The pedal of a foot pump ends in a bare steel plate. Design the surface that the shoe stands on.

- The plate is 47 x 81 mm and 2 mm thick, with 4 mm corner radii. It has four 3.2 mm holes on a 30 x 46 mm grid about its centre, the longer pitch along the longer side.
- Two lever arms are welded under the plate, from 29 mm either side of its centre outward. Between them the underside is free.
- The foot presses with up to 400 N, pushing fore and aft along the 47 mm side as it treads.
- Soles may be wet. Storage is from -20 to 60 °C.
- The plate's edges must not be exposed to shoe or hand.
- It must stay on for the pump's life without loose fasteners.
- Yearly need: 200,000.

The steel plate carries the foot, so the tread only has to grip, cover the edges and stay on. A PP moulding does all three.

It is 52 x 86 mm, with 2 mm over the plate and a skirt as deep as the plate is thick. The recess leaves 0.4 mm all round for paint and tolerance. Corners of 6 mm and a rounded top edge keep it kind to hands.

Fifteen ribs, 0.5 mm high at 3 mm pitch, run along the long side, across the direction in which the foot slips.

Four 3 mm studs pass through the plate's holes. They are moulded straight, so the mould needs no slides, and then heat staked into 5.5 mm heads underneath. The heads end 25.8 mm from the centre, clear of the arms. This saves four screws a pump.

The part in FreeCAD (millimetres):

```python
"""Tread."""

import math

import FreeCAD as App
import Part
from FreeCAD import Vector

TREAD_L = 52
TREAD_W = 86
TREAD_T = 2
TREAD_RIBS = 15
RIB_PITCH = 3
PLATE_L, PLATE_W, PLATE_T, PLATE_R = 47, 81, 2, 4
STUD_D = 3
STUD_GRID = (30, 46, 2, 2)
STUD_HEAD = (5.5, 1.2)

Z = Vector(0, 0, 1)


def wedge(l, w, top_l, top_w, h):
    """A centred block on z = 0, from l x w at its foot to top_l x top_w at its top."""
    block = Part.makeWedge(
        -l / 2, 0, -w / 2, -top_w / 2, -top_l / 2,
        l / 2, h, w / 2, top_w / 2, top_l / 2,
    )
    block.rotate(Vector(0, 0, 0), Vector(1, 0, 0), 90)
    return block


def rounded_block(l, w, r, h, taper):
    """A centred block on z = 0 with round corners, its walls leaning in by taper degrees."""
    inset = h * math.tan(math.radians(taper))
    x, y = l / 2 - r, w / 2 - r
    along = wedge(l, 2 * y, l - 2 * inset, 2 * y, h)
    across = wedge(2 * x, w, 2 * x, w - 2 * inset, h)
    corners = []
    for i, (cx, cy) in enumerate([(x, y), (-x, y), (-x, -y), (x, -y)]):
        centre = Vector(cx, cy, 0)
        corner = Part.makeCone(r, r - inset, h, centre, Z, 90)
        corner.rotate(centre, Z, 90 * i)
        corners.append(corner)
    return along.multiFuse([across] + corners).removeSplitter()


def stud(d, length, head, staked):
    """A plastic stud, from z = length down through a plate. Its end is heat staked into a head under z = 0."""
    r, h = head[0] / 2, head[1]
    spare = h * (r / (d / 2 - 0.1)) ** 2
    tip = [(r, 0), (r, -h), (0, -h)] if staked else [(d / 2 - 0.15, -spare), (0, -spare)]
    outline = [(0, length), (d / 2, length), (d / 2 - 0.05, 0), *tip, (0, length)]
    profile = Part.Face(Part.makePolygon([Vector(x, 0, z) for x, z in outline]))
    return profile.revolve(Vector(0, 0, 0), Z, 360)


staked = True

tread = rounded_block(TREAD_L, TREAD_W, 6, PLATE_T + TREAD_T, 2)
top_edges = [e for e in tread.Edges if e.BoundBox.ZMin > PLATE_T + TREAD_T - 0.01]
tread = tread.makeFillet(1.2, top_edges)

pocket = rounded_block(PLATE_L + 0.8, PLATE_W + 0.8, PLATE_R, PLATE_T, 2)

rib_inset = 0.5 * math.tan(math.radians(30))
rib = wedge(1.6, TREAD_W - 10, 1.6 - 2 * rib_inset, TREAD_W - 10 - 2 * rib_inset, 0.5)
ribs = [
    rib.translated(Vector((i - (TREAD_RIBS - 1) / 2) * RIB_PITCH, 0, PLATE_T + TREAD_T))
    for i in range(TREAD_RIBS)
]

# heat-staked studs
stud_body = stud(STUD_D, PLATE_T, STUD_HEAD, staked)
dx, dy, nx, ny = STUD_GRID
studs = [
    stud_body.translated(Vector((i - (nx - 1) / 2) * dx, (j - (ny - 1) / 2) * dy, 0))
    for i in range(nx)
    for j in range(ny)
]

result = tread.cut(pocket).multiFuse(ribs + studs).removeSplitter()
Part.show(result)
```
